A glass laser tube, 55 mm in diameter and 1.5 kg, lies in two supports. Each support has a fixed lower half; this part is the upper half that holds the tube down.

- The lower half is 88 mm wide and 12 mm thick. Its flat top lies level with the tube's axis.
- It has M4 threads 38 mm to each side of the axis, 13 mm deep.
- A sponge strip, 5 mm thick and 12 mm wide, lines the upper half and should be squeezed to 3.4 mm.
- Tightening the screws fully must not load the glass any further.
- One end of the tube carries high voltage, and its cooling water may drip.
- The part comes off whenever a tube is changed.
- Demand: 800 a year.

Glass breaks if screws can keep squeezing it. So the cap seats flat on the lower half at axis height, and the bore alone sets the pressure: 55 + 2 x 3.4 = 61.8 mm. However hard the screws are turned, the sponge stays at 3.4 mm.

Cast PA6 insulates, doesn't rust under drips and is kind to glass. The cap is milled from 12 mm plate; a mould would be hard to pay for at 800 a year.

The arch is 5 mm thick, enough for a tube that weighs 15 N. The ears are 19 mm high. Their 4.5 mm holes leave almost 5 mm of wall to the bore. The inner corners between ears and arch have a 3.5 mm radius, which an ordinary end mill can cut and which spreads the stress there.

The model, in FreeCAD:

```python
"""Saddle cap."""

import FreeCAD as App
import Part
from FreeCAD import Vector

CLEAR = {3: 3.4, 4: 4.5, 5: 5.5, 6: 6.6, 8: 9}
TUBE_D = 55
SADDLE_WIDTH = 88
SADDLE_THICK = 12
SADDLE_EAR = 19
LINER = 5
LINER_SQUEEZE = 1.6
SADDLE_SCREWS = 76


def pair(span, mid=0):
    return [mid - span / 2, mid + span / 2]


def half_disc(d):
    """Upper half of a disc across the tube, as thick as the saddle."""
    x, r = -SADDLE_THICK / 2, d / 2
    left, top, right = Vector(x, -r, 0), Vector(x, 0, r), Vector(x, r, 0)
    arc = Part.Arc(left, top, right).toShape()
    base = Part.LineSegment(right, left).toShape()
    return Part.Face(Part.Wire([arc, base])).extrude(Vector(SADDLE_THICK, 0, 0))


SADDLE_BORE = TUBE_D + 2 * (LINER - LINER_SQUEEZE)

ears = Part.makeBox(SADDLE_THICK, SADDLE_WIDTH, SADDLE_EAR,
                    Vector(-SADDLE_THICK / 2, -SADDLE_WIDTH / 2, 0))
part = half_disc(SADDLE_BORE + 10).fuse(ears).removeSplitter()

# Inner corners, where the ears meet the arch
corners = [e for e in part.Edges
           if abs(e.CenterOfMass.x) < 1e-3
           and abs(e.CenterOfMass.z - SADDLE_EAR) < 1e-3
           and abs(e.CenterOfMass.y) < SADDLE_WIDTH / 2 - 1]
part = part.makeFillet(3.5, corners)

part = part.cut(half_disc(SADDLE_BORE))
for y in pair(SADDLE_SCREWS):
    part = part.cut(Part.makeCylinder(CLEAR[4] / 2, SADDLE_EAR, Vector(0, y, 0)))

result = part
Part.show(result)
```
